A vertical spindle is driven through this pulley by a timing belt; the same part carries an index disc.

- Datum: the shoulder on the spindle's tail, measured downward (mm)
- Tail: 7.98 across, 15 long; two opposite flats, 0.6 deep and 5 wide, centred at 4.5
- Belt: 3GT profile, 6 wide, middle at 11.5; the motor's pulley has 15 teeth and the ratio is 4 to 1
- Index disc: 1 thick, lying from 0 to 1; bore 16, three M2.5 screws on a 25 circle
- Belt flange under the teeth: 61 across, held by three countersunk M3 on a 43 circle
- Peak torque 1.35 N m, 60 rpm, always the same way while measuring
- The angle between spindle and belt must not shift
- Clean dry air; 150 a year

Four to one from 15 teeth makes 60, with a pitch diameter of 60 × 3 / π = 57.3. The peak torque pulls the belt with 1.35 / 0.0286 = 47 N, which aluminium teeth bear easily.

Bore, hub and rim are turned in one chucking so that they run true, and the teeth are milled about the bore. The grooves follow the belt's own tooth with 0.015 of play, because backlash would show as an angle error.

The toothed part is 7 wide for the 6 mm belt. Above it a hub of 32 × 7 makes room for two M3 set screws at 90°: the first bears on a flat, the second on the round. A pilot 15.8 across and 1 high centres the disc and meets the spindle's shoulder, which sets the height.

Three M2.5 threads hold the disc. Three M3 threads through the web take the flange; being separate, it can go on after the belt. Six 7 mm holes between them take out 4 g.

The part in build123d (millimetres):

```python
"""Spindle pulley. Sixty teeth; its hub carries the index disc and its back the belt flange.
The origin is on the axis at the underside of the teeth, with z upward; the spindle's shoulder is at z = 15."""

from math import pi
from build123d import *

RAIL_THREAD, NUT_THREAD = 6.35, 10  # 1/4-20 UNC; M10 fine
PITCH = {2.5: 0.45, 3: 0.5, 4: 0.7, 5: 0.8, RAIL_THREAD: 1.27, NUT_THREAD: 0.75}
TAP_DEPTH = {2.5: 6, 3: 7.5, 4: 7.5, 5: 5.5}  # blind holes
EDGE = 0.3
BORE_BREAK = 0.2
TAIL_D = 8
BELT_PITCH = 3
CORD_OFFSET = 0.38
SPINDLE_TEETH = 60
FLANK_R = 1.52
FLANK_OFF = 0.61
CREST_R = 0.85
FLANK_PLAY, TIP_R = 0.015, 0.3  # a pulley's groove follows the belt's tooth, and its tips clear the tooth's roots
PULLEY_W, PULLEY_HUB_D, PULLEY_HUB_H = 7, 32, 7
PULLEY_HOLES, PULLEY_HOLE_D, PULLEY_HOLE_PCD = 6, 7, 43
DISC_T = 1
DISC_PILOT = 15.8
DISC_PCD = 25
PULLEY_SET_H = PULLEY_W + PULLEY_HUB_H / 2
SET_SCREW_TURNS = (0, 90)
FLIP, ALONG_X = Rot(180, 0, 0), Rot(0, 90, 0)
UP, DOWN = (Align.CENTER, Align.CENTER, Align.MIN), (Align.CENTER, Align.CENTER, Align.MAX)


def bored(d, depth):
    Cylinder(d / 2, depth, align=DOWN, mode=Mode.SUBTRACT)


def drilled(d, depth):
    bored(d, depth)
    with Locations((0, 0, -depth)):
        Cone(0, d / 2, 0.3 * d, align=DOWN, mode=Mode.SUBTRACT)


def tapped(d):
    drilled(d - PITCH[d], TAP_DEPTH[d] + 3 * PITCH[d])
    bored(d, TAP_DEPTH[d])


def bolt_circle(pcd, z, turn=Location()):
    return [Rot(0, 0, angle) * Pos(pcd / 2, 0, z) * turn for angle in (60, 180, 300)]


def set_screw_places(radii, z):
    return [Rot(0, 0, turn) * Pos(r, 0, z) * ALONG_X for turn, r in zip(SET_SCREW_TURNS, radii)]


def pitch_radius(teeth):
    return teeth * BELT_PITCH / (2 * pi)


def tooth_form(play=0):
    """A belt tooth and its mirror image, either side of the land at x = 0."""
    with BuildSketch() as form:
        with Locations((0, FLANK_OFF)):
            Circle(FLANK_R + play)
        with Locations((0, -FLANK_OFF)):
            Circle(FLANK_R + play, mode=Mode.INTERSECT)
        fillet(form.vertices(), CREST_R + play)
    return form.sketch


def toothed(teeth):
    """A timing pulley's outline."""
    tip, gap = pitch_radius(teeth) - CORD_OFFSET, tooth_form(FLANK_PLAY)
    with BuildSketch() as outline:
        Circle(tip)
        with PolarLocations(tip, teeth):
            add(gap, mode=Mode.SUBTRACT)
        fillet(outline.vertices().sort_by_distance((0, 0, 0))[-2 * teeth:], TIP_R)
    return outline.sketch


hub_top, rim = PULLEY_W + PULLEY_HUB_H, toothed(SPINDLE_TEETH)
with BuildPart() as pulley:
    with BuildSketch():
        add(rim)
        with PolarLocations(PULLEY_HOLE_PCD / 2, PULLEY_HOLES, 180 / PULLEY_HOLES):
            Circle(PULLEY_HOLE_D / 2, mode=Mode.SUBTRACT)
    extrude(amount=PULLEY_W)
    Cylinder(PULLEY_HUB_D / 2, hub_top, align=UP)
    chamfer(pulley.edges().sort_by(Axis.Z)[-1], EDGE)
    Cylinder(DISC_PILOT / 2, hub_top + DISC_T, align=UP)
    chamfer(pulley.edges().sort_by(Axis.Z)[-1], EDGE)
    with Locations(Pos(0, 0, hub_top + DISC_T), FLIP):
        CounterSinkHole(TAIL_D / 2, TAIL_D / 2 + BORE_BREAK, counter_sink_angle=90)
    with Locations(*bolt_circle(DISC_PCD, hub_top)):
        tapped(2.5)
    with Locations(*set_screw_places(2 * [PULLEY_HUB_D / 2], PULLEY_SET_H)):
        bored(3, PULLEY_HUB_D / 2)
    with Locations(*bolt_circle(PULLEY_HOLE_PCD, PULLEY_W)):
        bored(3, PULLEY_W)

result = pulley.part
```
